Needed: 100,000 covers a year for the encoder at the rear of a motor. Heights start at the bracket's sealing face; x and y start at the shaft.

The bracket has two posts, 6 mm across and 12 high, with M3 threads, at (15.5, 15.5) and (-15.5, -15.5). A rubber gasket, 2.8 thick when free, lies round the edge and should be squeezed to 2.3. Inside, a board at height 19 to 20.2 reaches 17.2 mm toward the sides, and wiring rises to 29.2.

On the +x side a cable block, 24.5 wide and 20 high, sits at x 20.5, centred on y 1.75, height 24.4. Two 2.5 mm thread-forming screws enter 5.5 mm deep at (y -7, height 19.4) and (10.25, 30.15). A plug of 7.9 x 3.3 mm, over its key and latch, passes through behind the block.

Outside, stay within 40 mm square, the block's seat excepted, and 40 high. Keep corners 135 and 315 degrees clear for 7 mm screw heads on a 46 mm circle. The case reaches 75 °C.

A closed, insulating shell with bosses and a side opening is a moulding: PBT-GF30 V0, 1.8 mm thick, with 1 degree of draft on the outside. A single slide forms the window and screw holes in the side pad.

Sockets inside fit over the two posts and stop on their tops. That fixes the rim at 2.3 mm, so the gasket is squeezed 18% however hard the screws are driven. The M3 screws stand in notches 4.5 mm deep in the top, and their heads don't add to the length. The other two corners are fluted for the mounting screws.

The pad brings the block's seat out to x 20.5. Its window, 10 x 6.5 mm, passes the plug with its wires. Behind the pad, two bosses hang from the roof and give 2 mm pilot holes 6.1 mm of depth; a pocket thins the longer one. The whole cover ends 35.6 mm above the sealing face.

The model, in build123d:

```python
"""Encoder cover. Its rim is at z = 0, 2.3 above the bracket's sealing face. Names that end in _Z count from the shaft's tip, 90 below that face."""

from math import cos, radians, sin, sqrt, tan
from build123d import *

FRAME, CORNER_R = 40, 4
BODY_L, SHAFT_OUT = 100.6, 25
FLANGE_T, HOUSING_L, BRACKET_T = 5, 56, 4
FLUTE_AT, FLUTE_R, FLUTE_EDGE_R = 16.5, 4, 0.5
FLUTE_ANGLES, BOLT_ANGLES = (135, 315), (45, 225)
BOLT_AT, BOLT_HOLE = 15.5, 3.4  # cover screws, M3
MOULD_DRAFT = 0.7
MOULD_FILLET = 0.5
FACE_Z = SHAFT_OUT
HOUSING_Z = FACE_Z + FLANGE_T
BRACKET_Z = HOUSING_Z + HOUSING_L
SEAL_Z = BRACKET_Z + BRACKET_T
TOP_Z = FACE_Z + BODY_L
POST_D, POST_H, POST_DRAFT = 6, 12, 1
SEAL_H = 2.3
COVER_INSET, COVER_DRAFT, COVER_EDGE_R, COVER_FLUTE_EDGE_R, WALL = 0.1, 1, 0.4, 0.8, 1.8
NOTCH_R, NOTCH_H = 3.5, 4.5
PAD_X, PAD_Y, PAD_Z, PAD_EDGE_R = 20.5, 13.5, 104.4, 1
COLUMN_R, POST_PLAY = 3.3, 0.15
WINDOW_Y, WINDOW_Z, WINDOW_SIZE = 1.5, 115, (10, 6.5)  # the board's plug passes it
PAD_BOSS_X, PAD_BOSS_W, PAD_PILOT, PAD_PILOT_X = 13.6, 5, 2, 14.4
COVER_Z = SEAL_Z + SEAL_H
COVER_H = TOP_Z - COVER_Z
OUTLET_Y = 1.75
OUTLET_L = 20
OUTLET_Z = PAD_Z + OUTLET_L / 2
OUTLET_SCREWS = ((-8.75, -5), (8.5, 5.75))
ROOF = 1.6
UP = (Align.CENTER, Align.CENTER, Align.MIN)
BOLTS = [(BOLT_AT, BOLT_AT), (-BOLT_AT, -BOLT_AT)]


def polar(r, angle):
    return r * cos(radians(angle)), r * sin(radians(angle))


def slope(height, angle):
    return height * tan(radians(angle))


def edges_at(part, z):
    return [edge for edge in part.edges() if all(abs((edge @ t).Z - z) < 0.01 for t in (0, 0.5, 1))]


def corners(at, r, angles, z=0):
    """Corners to take out of the frame: each reaches r inside the point (at, at), and is rounded about it."""
    with BuildSketch(Plane.XY.offset(z)) as sketch:
        with Locations(*[polar((at - r + FRAME / 2) * sqrt(2), angle) for angle in angles]):
            RectangleRounded(FRAME, FRAME, r)
    return sketch.sketch


def frame_outline(inset=0, z=0, edge_r=FLUTE_EDGE_R):
    """The rounded square with its two flutes."""
    with BuildSketch(Plane.XY.offset(z)) as outline:
        RectangleRounded(FRAME - 2 * inset, FRAME - 2 * inset, CORNER_R - inset)
        add(corners(FLUTE_AT, FLUTE_R + inset, FLUTE_ANGLES), mode=Mode.SUBTRACT)
        flute_wall = FLUTE_AT - FLUTE_R - inset
        fillet([v for v in outline.vertices() if v.X * v.Y < 0 and abs(abs(v.X) + abs(v.Y) - flute_wall - FRAME / 2 + inset) < 0.01], edge_r)
    return outline.sketch


def cover_skin():
    """The cover's outside, from its rim at z = 0."""
    pad_z, notch_z = PAD_Z - COVER_Z, COVER_H - NOTCH_H
    with BuildPart() as skin:
        with BuildSketch():
            RectangleRounded(FRAME - 2 * COVER_INSET, FRAME - 2 * COVER_INSET, CORNER_R - COVER_INSET)
        extrude(amount=COVER_H, taper=COVER_DRAFT)
        fillet(skin.edges().group_by(Axis.Z)[-1], COVER_EDGE_R)
        # Pad for the encoder block
        with BuildSketch(Plane.XZ.offset(-PAD_Y)) as pad:
            Polygon((PAD_X - 2 * WALL, pad_z), (PAD_X, pad_z), (PAD_X, COVER_H), (PAD_X - 2 * WALL, COVER_H), align=None)
            fillet(pad.vertices().group_by(Axis.X)[-1].sort_by(Axis.Y)[-1], PAD_EDGE_R)
        extrude(amount=2 * PAD_Y)
        extrude(corners(FLUTE_AT, FLUTE_R + COVER_INSET, FLUTE_ANGLES), COVER_H, taper=-COVER_DRAFT, mode=Mode.SUBTRACT)
        fillet([e for e in skin.edges().filter_by(GeomType.LINE) if e.center().X * e.center().Y < 0 and abs(e.tangent_at().Z) > 0.99
                and max(abs(e.center().X), abs(e.center().Y)) > FLUTE_AT + 2 and min(abs(e.center().X), abs(e.center().Y)) < FLUTE_AT - 2], COVER_FLUTE_EDGE_R)
        # Screw notches; the pad runs on into the nearer one
        with BuildSketch(Plane.XY.offset(notch_z)):
            add(corners(BOLT_AT, NOTCH_R, BOLT_ANGLES))
            with Locations((BOLT_AT, PAD_Y)):
                Rectangle(FRAME, FRAME, align=(Align.MIN, Align.MAX), mode=Mode.SUBTRACT)
            with Locations(*BOLTS):
                Circle(NOTCH_R)
        extrude(amount=NOTCH_H, taper=-COVER_DRAFT, mode=Mode.SUBTRACT)
        fillet([e for e in edges_at(skin, notch_z) if all(max(abs((e @ t).X), abs((e @ t).Y)) > FLUTE_AT + 1.5 for t in (0, 0.5, 1)) and min(abs((e @ 0.5).X), abs((e @ 0.5).Y)) > PAD_Y + 0.1],
               COVER_EDGE_R)
    return skin.part


def cover_room():
    """The cover's inside, with the sockets that locate it on the bracket's posts."""
    height, column_z = COVER_H - WALL, POST_H - SEAL_H
    with BuildPart() as room:
        extrude(frame_outline(COVER_INSET + WALL, edge_r=1.2), height, taper=COVER_DRAFT)
        fillet(room.edges().group_by(Axis.Z)[-1], MOULD_FILLET)
        extrude(corners(BOLT_AT, COLUMN_R, BOLT_ANGLES, column_z), height, taper=-MOULD_DRAFT, mode=Mode.SUBTRACT)
        extrude(corners(BOLT_AT, NOTCH_R + ROOF, BOLT_ANGLES, COVER_H - NOTCH_H - WALL), height, taper=-COVER_DRAFT, mode=Mode.SUBTRACT)
        # Bosses for the screws of the encoder block hang from the roof
        for y, z in OUTLET_SCREWS:
            with BuildSketch(Plane.XY.offset(OUTLET_Z + z - PAD_BOSS_W / 2 - COVER_Z)):
                with Locations((PAD_BOSS_X, OUTLET_Y + y)):
                    RectangleRounded(FRAME / 4, PAD_BOSS_W, 0.8, align=(Align.MIN, Align.CENTER))
            extrude(amount=height, taper=-MOULD_DRAFT, mode=Mode.SUBTRACT)
        with BuildSketch():
            with Locations(*BOLTS):
                Circle(POST_D / 2 - slope(SEAL_H, POST_DRAFT) + POST_PLAY)
        extrude(amount=column_z, taper=POST_DRAFT)
        with Locations(*[(x, y, column_z) for x, y in BOLTS]):
            Cone(BOLT_HOLE / 2 + slope(COVER_H - NOTCH_H - column_z, MOULD_DRAFT), BOLT_HOLE / 2, COVER_H - NOTCH_H - column_z, align=UP)
    return room.part


def cover_pad_holes():
    """The window for the board's plug, the two pilot holes, and a pocket that thins the longer boss."""
    face = Plane.YZ.offset(PAD_X).shift_origin((PAD_X, 0, -COVER_Z))
    with BuildPart() as holes:
        with BuildSketch(face):
            with Locations((WINDOW_Y, WINDOW_Z)):
                RectangleRounded(*WINDOW_SIZE, 1.5)
        extrude(amount=-2 * WALL, taper=2)
        with BuildSketch(face):
            with Locations(*[(OUTLET_Y + y, OUTLET_Z + z) for y, z in OUTLET_SCREWS]):
                Circle(PAD_PILOT / 2)
            with Locations((OUTLET_Y + OUTLET_SCREWS[0][0], OUTLET_Z + 2.5)):
                SlotOverall(9, 2, rotation=90)
        extrude(amount=PAD_PILOT_X - PAD_X, taper=MOULD_DRAFT)
    return holes.part


with BuildPart() as cover:
    add(cover_skin())
    add(cover_room(), mode=Mode.SUBTRACT)
    add(cover_pad_holes(), mode=Mode.SUBTRACT)

result = cover.part
```
